Lets a shuffling toy's foot roll forward but not back. Datum: its pivot; y backward, z up.

- Pivot: a fixed 2 mm steel pin between two bosses 14.4 mm apart.
- Toothed wheel: axis at y -12, z -5.5; 18 teeth, root radius 5.3 mm, tip radius 6.2 mm, 3 mm wide. It sits between two tyres of 7 mm radius, with 3 mm between them. Wheel and tyres can shift 0.2 mm to either side along their pin.
- When the foot is pushed back, the top of the wheel moves backward and must be stopped. The thrust is at most about 5 N, because the tyres then slip.
- Rolling forward, the wheel must lift it freely. There is no room for a spring; it has to fall back by itself behind each tooth: 6 or 7 teeth a step at 90 steps a minute, and up to 31 a second.
- A 2.4 mm peg at y -6.2, z 4.6 limits the lift, so that it also falls back after the toy has been upside down.
- Left and right feet take the same piece: 200,000 a year.

With no spring, the part must swing freely and pull itself into the teeth once it touches. The nose stands about 10 mm in front of the pivot, and its end face is radial to the wheel. Backward thrust then passes about 3.5 mm from the pivot, on the side that draws the nose down into the tooth.

The nose reaches 0.04 mm from the root circle. Its flat top meets the peg after 12 degrees, well above the 5 or so that a tooth needs. It falls those 5 degrees in about 15 ms; at the fastest, a tooth passes every 32 ms.

The arm is 1.8 mm thick, with 0.6 mm of play to each tyre when both stand in the middle. It needs nearly all of that: pawl and wheel can each shift 0.2 mm, in opposite directions, and tilt on their pins takes nearly 0.2 mm more. An arm of 2.4 mm would have only 0.3 mm on each side; it could rub on a tyre, whose grip may hold it up. At 1.8 mm, 5 N stresses the arm to about 15 MPa, which acetal bears easily.

A hub 14 mm long keeps the thin arm upright between the bosses. Its bore is 2.15 mm on the 2 mm pin. Acetal moulded in one piece slides on the steel without oil. The arm weighs under 0.1 g, so dirt or thick grease could hold it up; that needs a test. It is symmetric about its middle and fits both feet.

The part in CadQuery (millimetres):

```python
"""Pawl. Its pivot lies along z; x points backward and y up (the brief's y and z)."""

import math
import cadquery as cq

PIN_RUN = 2.15
WHEEL_D = 14
WHEEL_L = 14
FRONT_AXLE = -20.5
RATCHET_R = (5.3, 6.2)
RATCHET_W = 3
PAWL_AT = (-8.5, 12.5)
PAWL_ANGLE = 70
LEAD = 0.25


def polar(r, angle):
    return (r * math.cos(math.radians(angle)), r * math.sin(math.radians(angle)))


def pawl_nose(r):
    """A point of the pawl's nose, from its pivot, at radius r of the ratchet."""
    y, z = polar(r, PAWL_ANGLE - 0.6)
    return (FRONT_AXLE + y - PAWL_AT[0], WHEEL_D / 2 + z - PAWL_AT[1])


# 0.6 to each tyre: pawl and wheel can each shift 0.2, and they tilt on their pins
arm = (
    cq.Workplane("XY")
    .polyline([(0, 2), (-8.5, 2), pawl_nose(RATCHET_R[1] + 0.9), pawl_nose(RATCHET_R[0] + 0.04), (-7.5, 0.2), (-4, 0), (0, -1.5)])
    .close()
    .extrude(RATCHET_W / 2 - 0.6, both=True)
)

barrel = (
    cq.Workplane("XZ")
    .polyline([(0, -WHEEL_L / 2), (2.1, -WHEEL_L / 2), (2.2, 0), (2.1, WHEEL_L / 2), (0, WHEEL_L / 2)])
    .close()
    .revolve(360, (0, 0, 0), (0, 1, 0))
)

# A through hole with a lead-in at each mouth.
pawl = (
    barrel.union(arm)
    .faces(">Z")
    .workplane(origin=(0, 0, 0))
    .hole(PIN_RUN)
    .faces("<Z or >Z")
    .edges(cq.selectors.RadiusNthSelector(0))
    .chamfer(LEAD)
)

result = pawl
```
